At the aft end of a model boat's propeller shaft, one piece has to guide the shaft and take the propeller's push.

The shaft is ground to 3.92 mm and turns at 13,000 rpm. It runs in a steel tube of 6 mm bore and 7 mm outside. A plastic boss of 10.6 mm diameter surrounds the tube and ends flush with it; the boss's own bore is 7.2 mm. Behind our piece sits a filled-PTFE washer, 4.3 × 9 × 0.8 mm, pressed forward by a nut on the shaft with up to 15 N from rest.

Grease reaches it from inside the tube, fresh water from outside. It must stay put in the tube without a screw, and must not burst the 0.5 mm wall. Fifty a year are needed.

Phosphor bronze runs well on a steel shaft with grease and stands fresh water. The bush is turned complete from bar.

The flange is 9 mm across, the washer's own size, so the soft washer is backed to its rim. 15 N over about 47 mm² is a mean of 0.32 MPa. The flange also reaches past the tube onto the boss, so both stop it. It is 1.5 mm thick.

Behind it an 8 mm seat enters the tube. It is knurled to 6.06 mm: the crests give way and grip, where a solid seat with that much interference would strain the thin tube by 1%. The last 0.6 mm tapers by 0.4 mm in diameter to start it straight.

The 4.0 mm bore leaves 0.08 mm for grease round the shaft over a length of 9.5 mm. A 0.3 mm chamfer at the flange keeps a sharp edge off the shaft.

The model, in CadQuery:

```python
"""Thrust bush."""

import cadquery as cq

SHAFT_D = 4
THRUST_D = 9
TUBE_BORE = 6
BUSH_L, BUSH_FLANGE, BUSH_PRESS = 8, 1.5, 0.06  # the seat is knurled


def turned(profile):
    """A round piece along z from its half section, as points (diameter, z)."""
    return (
        cq.Workplane("XZ")
        .polyline([(d / 2, z) for d, z in profile])
        .close()
        .revolve(360, (0, 0, 0), (0, 1, 0))
    )


def bush_outside(flange_d, flange, press):
    seat = TUBE_BORE + press
    return [(flange_d, 0), (flange_d, flange), (seat, flange), (seat, flange + BUSH_L - 0.6), (seat - 0.4, flange + BUSH_L)]


bore = SHAFT_D
flange_d = THRUST_D
flange = BUSH_FLANGE
press = BUSH_PRESS

result = turned([*bush_outside(flange_d, flange, press), (bore, flange + BUSH_L), (bore, 0.3), (bore + 0.6, 0)])
```
